Two leads enter a servo motor through its side, and this cover closes the opening and holds them.
- Datum: the housing's flat seat, 22.5 mm long; x runs back from its front edge, y across from the middle.
- Opening about 13 long and 14.5 wide, its middle at x = 12.
- Two M3 threads, 6 mm deep, at x = 13.5, y = ±11.5.
- Leads: 6.4 mm across, jacket wall 1 mm, side by side at y = ±3.6, axes 4.1 above the seat. They come from the front, and their cores turn down into the opening.
- A 1 mm rubber gasket lies between, to be squeezed to 0.8. It has a saddle that supports the leads from below.
- The leads flex where they enter.
- Height: 15 mm above the seat.
- IP40, flame-retardant, 10,000 a year.

A small closed shell with shaped arches is a moulding, in flame-retardant PBT with glass. It measures 29 × 19.5 mm and is 8.2 high, so with the gasket it stands 9 mm above the seat.

The front wall does the holding. It is 3.5 mm thick and has two arches of the leads' own radius, set 0.25 mm low, so they press a quarter into the jacket's wall without cutting it. The first 1.2 mm flares by 0.5 mm, upward and at the outer sides, so leads that bend don't flex over an edge. A flare that only rose would widen the sides by just 0.04 mm, and a lead that bends sideways would chafe there. The tongue between the leads is only 0.8 mm wide, too thin to flare by as much on both sides. So the mouth's edge is rounded by 0.3 mm, at the tongue and all along the arches.

The sides of this notch lean 5°. Here the two halves of the mould shut against each other, and at that angle they close without rubbing.

Screws alone would crush the gasket by feel. A collar 5.4 mm across and 0.8 high round each screw hole meets the seat and stops the squeeze at a fifth. The screw heads sit in side notches on 4 mm of plastic, below the roof. Other walls are about 1.7 mm, or 1.4 beside the screw heads, with pockets in front of the screws and behind them to avoid thick spots. Left solid, the corners behind the screws would be 4.4 mm thick, and would sink. Each has a pocket from below, 1.4 mm along x, 4 mm across and 6.5 deep; that leaves walls of 1.5 mm in front of it and behind. The thickest spot left is under the screw heads: 4 mm, or 4.8 with the collar.

CAD program (CadQuery, mm):

```python
"""Hood. Here x runs back from its own front face, 1.5 behind the seat's front edge, and z up from its underside, 0.8 above the seat.

HOOD_SEAT, HOOD_X and LEAD_X are heights above the motor's axis.
"""

import math
import cadquery as cq

M3_HOLE = 3.4
HOOD_SEAT = 39.2
HOOD_L = 19.5
HOOD_W = 29
HOOD_H = 8.2
HOOD_R = 2
HOOD_EDGE = 1
HOOD_DRAFT = 1
HOOD_SCREW_X, HOOD_SCREW_Y, HOOD_NOTCH_W, HOOD_FOOT = 12, 11.5, 6.2, 4
HOOD_WALL = 1.7
HOOD_CORNER_WALL = 1.5  # in front of the pockets behind the screws, and behind them
HOOD_GRIP = 3.5
HOOD_ROOM_W = 14.2
GASKET_SET = 0.8
STOP_D = 5.4
LEAD_NIP, FLARE_L, FLARE_H, MOUTH_R = 0.25, 1.2, 0.5, 0.3  # hood and saddle each press a quarter into the jackets' wall of 1; the mouth flares where the leads flex
NOTCH_LEAN = 5  # the sides of the leads' notch, along which the mould's halves shut on each other
LEAD_D, LEAD_Y, LEAD_X = 6.4, 3.6, 43.3
HOOD_X = HOOD_SEAT + GASKET_SET


def tan(degrees):
    return math.tan(math.radians(degrees))


def polar(r, degrees):
    return r * math.cos(math.radians(degrees)), r * math.sin(math.radians(degrees))


def rounded_rect(x, y, length, width, r):
    return cq.Sketch().push([(x, y)]).rect(length, width).reset().vertices().fillet(r).reset()


def hood_outline():
    return rounded_rect(HOOD_L / 2, 0, HOOD_L, HOOD_W, HOOD_R)


def hood_room():
    return rounded_rect((HOOD_GRIP + HOOD_L - HOOD_WALL) / 2, 0, HOOD_L - HOOD_WALL - HOOD_GRIP, HOOD_ROOM_W, HOOD_EDGE)


def lead_arches(x):
    """The notch's outline at x: two arches on leaning sides. Toward the mouth they grow upward and outward; the tongue between them keeps its width."""
    flare = max(FLARE_L - x, 0) * FLARE_H / FLARE_L
    lead_y, lead_z, r = LEAD_Y + flare / 2, LEAD_X - HOOD_X - LEAD_NIP + flare / 2, (LEAD_D + flare) / 2
    across, up = polar(r, NOTCH_LEAN)
    foot = lead_y + across + (FLARE_H + lead_z + up) * tan(NOTCH_LEAN)
    return (
        cq.Workplane("YZ", origin=(x, 0, 0))
        .moveTo(-foot, -FLARE_H)
        .lineTo(foot, -FLARE_H)
        .lineTo(lead_y + across, lead_z + up)
        .threePointArc((lead_y, lead_z + r), (lead_y - across, lead_z + up))
        .lineTo(-lead_y + across, lead_z + up)
        .threePointArc((-lead_y, lead_z + r), (-lead_y - across, lead_z + up))
        .close()
        .val()
    )


def lead_notch():
    """The leads' way through the hood's front wall, flared at the mouth; it is carried on in front of the wall."""
    arches = [lead_arches(x) for x in (-FLARE_L, FLARE_L, HOOD_GRIP + HOOD_EDGE)]
    return cq.Workplane(obj=cq.Solid.makeLoft(arches, True))


reach = HOOD_W / 2 - HOOD_SCREW_Y
coring_l, coring_w = HOOD_SCREW_X - HOOD_NOTCH_W / 2 - 2 * HOOD_WALL, (HOOD_W - HOOD_ROOM_W) / 2 - 2 * HOOD_WALL
corner_x = HOOD_SCREW_X + HOOD_NOTCH_W / 2  # the corners behind the screw heads start here
side_y = (HOOD_W + HOOD_ROOM_W) / 4
screws = [(HOOD_SCREW_X, HOOD_SCREW_Y), (HOOD_SCREW_X, -HOOD_SCREW_Y)]

corings = [rounded_rect(HOOD_WALL + coring_l / 2, s * side_y, coring_l, coring_w, HOOD_EDGE) for s in (1, -1)]
hollows = (
    cq.Workplane("XY")
    .placeSketch(hood_room(), *corings)
    .extrude(HOOD_H - HOOD_WALL, taper=HOOD_DRAFT)
    .faces(">Z")
    .edges()
    .fillet(HOOD_EDGE / 2)
)
# pockets in the corners behind the screws
corners = [
    rounded_rect((corner_x + HOOD_L) / 2, s * side_y, HOOD_L - corner_x - 2 * HOOD_CORNER_WALL, coring_w, HOOD_EDGE / 2)
    for s in (1, -1)
]
pockets = cq.Workplane("XY").placeSketch(*corners).extrude(HOOD_H - HOOD_WALL, taper=HOOD_DRAFT)

hood = (
    cq.Workplane("XY")
    .placeSketch(hood_outline())
    .extrude(HOOD_H, taper=HOOD_DRAFT)
    .faces(">Z")
    .edges()
    .fillet(HOOD_EDGE)
    .cut(hollows)
    .cut(pockets)
    .cut(lead_notch())  # the front wall grips both leads against the gasket's saddle
)
hood = (
    hood.faces("<X")
    .edges()
    .filter(lambda e: e.Length() > 1 and min(abs(v.Y) for v in e.Vertices()) < 1)
    .fillet(MOUTH_R)  # both arches, from the tongue down to the outer sides' feet
)
hood = hood.union(cq.Workplane("XY").pushPoints(screws).circle(STOP_D / 2).extrude(-GASKET_SET))
hood = (
    hood.copyWorkplane(cq.Workplane("XY", origin=(0, 0, HOOD_H)))
    # notches for the screw heads
    .pushPoints([(HOOD_SCREW_X, s * (HOOD_SCREW_Y + reach / 2)) for s in (1, -1)])
    .slot2D(reach + HOOD_NOTCH_W, HOOD_NOTCH_W, 90)
    .cutBlind(HOOD_FOOT - HOOD_H, taper=HOOD_DRAFT)
    .pushPoints(screws)
    .hole(M3_HOLE)
)

result = hood
```
